Inside each fingertip of a robot hand, a rigid piece must pass every touch on the soft pad into a force sensor. Origin on the last joint's axis: x to the tip, y toward the nail, z across; mm.

The sensor is a 15 mm cylinder from x 31 to 41.5. Only its front face may be loaded. That face has a 4 mm centring bore and M2 threads at (y, z) 5.4, 0 and −2.7, ±4.7. Its lead comes off the nail side at x 36.5. Its rear stands on the finger's last link: a flange as wide as the sensor, back to x 28.5, then a slimmer neck.

A soft cover is pulled over your part. Its outside runs from x 20 to 72 (on the palm side only from x 25, so that the finger can fold), is 23 wide, and spans y −10.6 to 9 over most of that length. A nail stands on your part at y 3.4, screwed at x 57.5 and 63 with M2.

Touches reach 15 N, anywhere from far back beside the sensor to the nail's front edge at x 71.5. On the middle of the pad, at x 60, they reach 19 N from the palm side and 20 N sideways. We build thirty a year for dry indoor use.

If the rear of the pad rested on the sensor's body, touches there would go unmeasured. So a shell reaches back from the front flange to x 20.8 (x 25.3 on the palm side, where the cover is cut back), over the sensor and the link's flange but at least 0.6 mm clear of them all round. It is 1.3 mm thick on the palm side and 1.7 mm at the sides, and open toward the nail for the lead. Over that opening only 1.5 mm of soft cover and air lies on the sensor, so a touch there, on the back of the finger, presses on the sensor's body and is not fully measured. If such touches are to count, the shell needs a 1.3 mm roof with a 3 mm slot for the lead, and the cover must rise there from y 9 to 11.

Forward of the flange, a blade backs the pad and carries the nail. It is 7 mm wide and 4 mm high, which just fits between the heads of the three flange screws. With 15 N on the nail's edge, the stress at its root is 15 × 27.5 / (7 × 4² / 6) = 22 MPa, under half of what printed PA12 bears. The harder touches at x 60 have a shorter lever and bend it less: 19 × 16 / (7 × 4² / 6) = 16 MPa from the palm side, and 20 × 16 / (4 × 7² / 6) = 10 MPa sideways. It ends at x 66.5 with a round nose, so soft material remains in front.

Two brass inserts take the nail's screws, since threads in nylon would wear with each change of cover. A thin shell round an open space prints well in nylon powder and needs no machining.

The part in CadQuery (millimetres):

```python
"""Tip core. Blade, flange, and a shell that reaches back over the sensor without touching it: the whole pad and both its sides bear on the sensor's free end."""

import cadquery as cq

SLEEVE_W = 22
SENSOR_D, SENSOR_L, SENSOR_AT, SENSOR_PILOT, TIP_FLANGE = 15, 10.5, 31, 4, 2.5
CORE_HOLES = [(5.4, 0), (-2.7, -4.7), (-2.7, 4.7)]
CORE_AT = SENSOR_AT + SENSOR_L
SHELL_BORE, SHELL_RADII, SHELL_EDGE, SHELL_INSET = SENSOR_D + 1.2, (9.4, 9.8), 4.5, 0.8  # the core's shell, under the rear of the soft cover, which is called the pulp here
BLADE_W, BLADE_Y, BLADE_END = 7, (-0.6, 3.4), 66.5
NAIL_SCREWS = (57.5, 63)
PULP_ROWS = [(20, 11.2, -10.2, 0, 9), (27, 11.4, -10.4, 0, 9.1), (34, 11.5, -10.5, 0, 9.1), (41, 11.5, -10.6, 0, 9), (48, 11.5, -10.6, 0, 8.6), (54, 11.4, -10.3, 0.2, 8.1),
             (60, 11.2, -9.2, 0.6, 8), (65, 10.7, -7.1, 1.2, 7.9), (68.5, 9.6, -4.4, 1.9, 7.8), (70.7, 7.8, -1.4, 2.7, 7.4), (71.9, 4.6, 1.6, 3.8, 6.2)]
PULP_HEEL = 5  # the palm side of the pulp's mouth is cut back by this much
CLEARANCE = {2: 2.4, 2.5: 2.9, 3: 3.4, 4: 4.5}
INSERT_L = {2: 3, 2.5: 4}
PRINT_PLAY = 0.35


def insert_holes(points, m):
    """Seats of heat-set inserts, with room for the screw's tip beyond them."""
    return points.cboreHole(m + 0.4, m + 1, INSERT_L[m])


def blade():
    end = BLADE_END - BLADE_W / 2
    return (
        cq.Workplane("XZ", origin=(0, BLADE_Y[1], 0))
        .moveTo(CORE_AT + 1, -BLADE_W / 2)
        .lineTo(end, -BLADE_W / 2)
        .threePointArc((BLADE_END, 0), (end, BLADE_W / 2))
        .lineTo(CORE_AT + 1, BLADE_W / 2)
        .close()
        .extrude(BLADE_Y[1] - BLADE_Y[0])
    )


def shell_section():
    """The outside of the core's shell; it is open toward the nail, where the lead lies."""
    return (
        cq.Sketch()
        .ellipse(*SHELL_RADII)
        .push([(SHELL_EDGE + SLEEVE_W / 2, 0)])
        .rect(SLEEVE_W, SLEEVE_W, mode="s")
        .reset()
    )


def heel(inset):
    mouth, low = PULP_ROWS[0][0] + inset, PULP_ROWS[0][2]
    return (
        cq.Workplane("XY")
        .polyline([(mouth - 1, 0), (mouth - 1, 2 * low), (mouth + 2 * PULP_HEEL + 1, 2 * low)])
        .close()
        .extrude(SLEEVE_W, both=True)
    )


start = PULP_ROWS[0][0] + SHELL_INSET
core = (
    cq.Workplane("YZ", origin=(start, 0, 0))
    .placeSketch(shell_section())
    .extrude(CORE_AT + TIP_FLANGE - start)
    .cut(cq.Workplane("YZ").circle(SHELL_BORE / 2).extrude(CORE_AT))
    .cut(heel(SHELL_INSET))
    .union(blade())
)

flange = cq.Workplane("YZ", origin=(CORE_AT, 0, 0))
core = (
    core.union(flange.circle(SENSOR_D / 2).extrude(TIP_FLANGE))
    .union(flange.circle((SENSOR_PILOT - PRINT_PLAY) / 2).extrude(-0.7))
    .cut(flange.pushPoints(CORE_HOLES).circle(CLEARANCE[2] / 2).extrude(TIP_FLANGE))
)

core = insert_holes(
    core.copyWorkplane(cq.Workplane("ZX", origin=(0, BLADE_Y[1], 0))).pushPoints([(0, x) for x in NAIL_SCREWS]),
    2,
)

result = core
```
